Each wheel bogie of a rail-hung robot swivels on one of these, and the robot's body hangs from it. With the underside of the bogie's 6 mm plate as datum, the plate has a reamed 12 mm hole on the swivel axis and round it, on a 21 mm square, four 5.5 mm holes countersunk from above for M5 screws; two 15 × 32 × 9 mm ball bearings, with inner rings 20.4 mm across and a sleeve between them, fill the length from 7 to 48 mm below, in a fixed 38 mm housing that also starts at 7 mm. A self-locking M15 × 1 nut, 8.6 mm high, closes the stack from below; the pin carries 110 N of weight and, at worst, 56 N m of bending, swivels ±16° indoors, and 200 are needed a year.

Bending decides this pin. At the shoulder, 56 N m on a 15 mm diameter gives 32 × 56,000 / (π × 15³) = 169 MPa. Pre-hardened 42CrMo4 takes that with a wide margin and needs no heat treatment after turning. It is blackened against rust.

A 40 mm flange, 6 mm thick, spreads the moment into the bogie plate. Four M5 threads on a 21 mm square take screws from above, and a 12 mm spigot, 5 mm long, centres the pin without standing out of the plate.

Under the flange a 19.5 mm collar, 1 mm high, touches only the upper inner ring and holds the flange 1 mm clear of the fixed housing. The shank is 14.99 mm, so both bearings slip on, and the nut clamps rings and sleeve against the collar. It runs 10 mm past the lower bearing, enough for the whole nut.

The part in FreeCAD (millimetres):

```python
"""King pin. Z points up, and the underside of the bogie's plate is at z = 19."""

import FreeCAD as App
import Part
from FreeCAD import Vector

Z = Vector(0, 0, 1)
BOTH = (-1, 1)
DECK_Z, DECK_T = 544, 5
DECK_TOP = DECK_Z + DECK_T
RAIL_T = 6
RAIL_TOP = 583
BOGIE_T = 6
BOGIE_TOP = RAIL_TOP - RAIL_T - 3
BOGIE_Z = BOGIE_TOP - BOGIE_T
KING_D, KING_SPIGOT, KING_HEAD, KING_HEAD_SCREW, KING_L = 15, 12, (40, 6), 10.5, 41
LOCK_NUTS = {KING_D: (24, 8.6)}  # self-locking slotted shaft nuts of pitch 1: outside, height
LEAD_IN = 0.4
SLIP = 0.02


def corners(width, height, centre=(0, 0)):
    return [(centre[0] + i * width / 2, centre[1] + j * height / 2) for i in BOTH for j in BOTH]


def turned(section):
    """The solid of a half section, given as (radius, z), revolved about Z."""
    points = [Vector(r, 0, z) for r, z in section]
    face = Part.Face(Part.makePolygon(points + points[:1]))
    return face.revolve(Vector(0, 0, 0), Z, 360)


KING_HEAD_SCREWS = corners(2 * KING_HEAD_SCREW, 2 * KING_HEAD_SCREW)
KING_SEAT_Z = BOGIE_Z - DECK_TOP
KING_TOP = KING_SEAT_Z - KING_HEAD[1] - 1
KING_LOW = KING_TOP - KING_L
KING_END = KING_LOW - LOCK_NUTS[KING_D][1] - 1.4
KING_R = (KING_D - SLIP / 2) / 2
SPIGOT_R = (KING_SPIGOT - SLIP) / 2
SPIGOT_TOP = KING_SEAT_Z + BOGIE_T - 1
KING_PIN_SECTION = [
    (0, KING_END),
    (KING_R - LEAD_IN, KING_END),
    (KING_R, KING_END + LEAD_IN),
    (KING_R, KING_TOP),
    (19.5 / 2, KING_TOP),
    (19.5 / 2, KING_TOP + 1),
    (KING_HEAD[0] / 2, KING_TOP + 1),
    (KING_HEAD[0] / 2, KING_SEAT_Z),
    (SPIGOT_R, KING_SEAT_Z),
    (SPIGOT_R, SPIGOT_TOP - LEAD_IN),
    (SPIGOT_R - LEAD_IN, SPIGOT_TOP),
    (0, SPIGOT_TOP),
]

pin = turned(KING_PIN_SECTION)
holes = [
    Part.makeCylinder(5 / 2, KING_HEAD[1] + 1, Vector(x, y, KING_SEAT_Z - KING_HEAD[1] - 0.5))
    for x, y in KING_HEAD_SCREWS
]

result = pin.cut(holes)
Part.show(result)
```
